A reduction gear for a micro servo. It turns loose on the output shaft, much faster than the shaft itself.
- Shaft 1.98 mm. The gear stands on a bronze face 2.5 mm across (height 0); the steel underside of the output wheel lies at 2.9 mm. A 0.15 mm radius joins the shaft to that underside. End play 0.1 mm with the output down; the output itself can rise by another 0.15 mm.
- Driven at 6.1 mm centres by 11 teeth, module 0.2, shift +0.55, tip 2.8 mm, reaching up to 1.15 mm; reduction 4.5 or more.
- Drives, at 6.1 mm centres, 37 teeth, module 0.25, shift -0.60, tip 9.42 mm. That wheel lies from 1.25 to 2.7 mm and passes over this gear.
- Teeth 20 degrees, backlash 0.03 mm per mesh.
- 34 mN m at stall; about 1,240 rpm running free.
- The room round the shaft is 10.5 mm across.
- Gear hobs here start at module 0.3.
- Yearly need: 100,000.

Both sets of teeth are finer than any hob we have, so I mould the gear from 42CrMo4 powder in one piece, ream it and harden it to 48 HRC.

The wheel gets 51 teeth, which gives 4.64 to 1. At 10.2 mm across it nearly fills the room. It is 0.8 mm wide, because the next wheel passes over it from 1.25 mm and this gear can rise by 0.25 mm when the output rises too. That leaves 0.2 mm between them.

The centres and the 37-tooth mate set 12 teeth for the pinion. The thick shaft is the difficulty here. A profile shift of 0.5 brings the root up to 2.62 mm and leaves 0.31 mm of steel round the 2 mm bore.

The gear is 2.8 mm long, and the pinion's teeth run right to its end. They need no plain land there, since the face above is hard steel. The bore's upper edge is broken by 0.15 mm, to clear the 0.15 mm radius at the top of the shaft. A break of 0.1 mm would be too little: with the bore against the shaft, the edge would run onto the radius 0.05 mm before the faces meet. At the end face, 0.16 mm of flat steel is left between the break and the tooth roots.

CAD program (CadQuery, mm):

```python
"""Second gear."""

import math
import cadquery as cq

DECK_Z = 18
PIN_Y = -6.1


class Gear:
    def __init__(self, module, teeth, shift, tip_d, root_d, thinning):
        self.module = module
        self.teeth = teeth
        self.shift = shift
        self.tip_d = tip_d
        self.root_d = root_d
        self.thinning = thinning


def involute(angle):
    return math.tan(angle) - angle


def gear_pair(module, teeth, centres, shift, tips):
    """A pinion with that profile shift, and the wheel that meshes with it at those centres."""
    alpha = math.radians(PRESSURE_ANGLE)
    working = math.acos(module * sum(teeth) * math.cos(alpha) / (2 * centres))
    both_shifts = (involute(working) - involute(alpha)) * sum(teeth) / (2 * math.tan(alpha))
    return (Gear(module, teeth[0], shift, tips[0], 2 * (centres - ROOT_ROOM) - tips[1], BACKLASH / 3),
            Gear(module, teeth[1], both_shifts - shift, tips[1], 2 * (centres - ROOT_ROOM) - tips[0], 2 * BACKLASH / 3))


PRESSURE_ANGLE, BACKLASH, ROOT_ROOM, ROOT_ROUNDING = 20, 0.03, 0.08, 0.04
_, SECOND_WHEEL = gear_pair(0.2, (11, 51), -PIN_Y, 0.55, (2.8, 10.2))
SECOND_PINION, _ = gear_pair(0.25, (12, 37), -PIN_Y, 0.5, (3.74, 9.42))
FIRST_W = 0.6
SECOND_W = 0.8
THIRD_W = 1.3
GEAR_BREAK = 0.15  # clears the 0.15 mm radius at the top of the shaft
PIN_END_PLAY, SECOND_END_PLAY, OUTPUT_END_PLAY, WHEEL_GAP, CASE_GAP = 0.15, 0.1, 0.15, 0.2, 0.15
PIN_SEAT_Z = DECK_Z + CASE_GAP
BUSH_TOP_Z = PIN_SEAT_Z + FIRST_W + PIN_END_PLAY + WHEEL_GAP
THIRD_SEAT_Z = BUSH_TOP_Z + SECOND_W + SECOND_END_PLAY + OUTPUT_END_PLAY + WHEEL_GAP
OUTPUT_SEAT_Z = THIRD_SEAT_Z + THIRD_W + PIN_END_PLAY + WHEEL_GAP
AXLE_L = OUTPUT_SEAT_Z - BUSH_TOP_Z
SECOND_L = AXLE_L - SECOND_END_PLAY
AXLE_D = 2


def polar(r, angle):
    return r * math.cos(angle), r * math.sin(angle)


def half_tooth(gear, r):
    """Half the angle that a tooth takes at radius r; radial under the base circle."""
    alpha, pitch_r = math.radians(PRESSURE_ANGLE), gear.module * gear.teeth / 2
    thickness = gear.module * (math.pi / 2 + 2 * gear.shift * math.tan(alpha)) - gear.thinning
    roll = math.acos(min(1, pitch_r * math.cos(alpha) / r))
    return thickness / (2 * pitch_r) + involute(alpha) - involute(roll)


def gear_outline(gear):
    """Involute teeth with rounded roots, the first centred on +X."""
    root_r, tip_r, step = gear.root_d / 2, gear.tip_d / 2, 2 * math.pi / gear.teeth
    foot_r, base_r = root_r + ROOT_ROUNDING, gear.module * gear.teeth / 2 * math.cos(math.radians(PRESSURE_ANGLE))
    radii = [base_r + (tip_r - base_r) * (k / 4) ** 1.5 for k in range(5)]
    foot = half_tooth(gear, foot_r)
    outline = cq.Workplane("XY").moveTo(*polar(foot_r, -foot))
    for k in range(gear.teeth):
        middle = k * step
        rise = [polar(r, middle - half_tooth(gear, r)) for r in radii]
        fall = [polar(r, middle + half_tooth(gear, r)) for r in reversed(radii)]
        outline = (
            outline.lineTo(*rise[0])
            .spline(rise[1:], includeCurrent=True)
            .threePointArc(polar(tip_r, middle), fall[0])
            .spline(fall[1:], includeCurrent=True)
            .lineTo(*polar(foot_r, middle + foot))
            .threePointArc(polar(root_r, middle + step / 2), polar(foot_r, middle + step - foot))
        )
    return outline.close()


wheel = SECOND_WHEEL
width = SECOND_W
pinion = SECOND_PINION
length = SECOND_L
bore = AXLE_D

result = (
    gear_outline(wheel).extrude(width)
    .union(gear_outline(pinion).extrude(length))
    .faces(">Z").workplane(origin=(0, 0, length))
    .cskHole(bore, bore + 2 * GEAR_BREAK, 90)
)
```
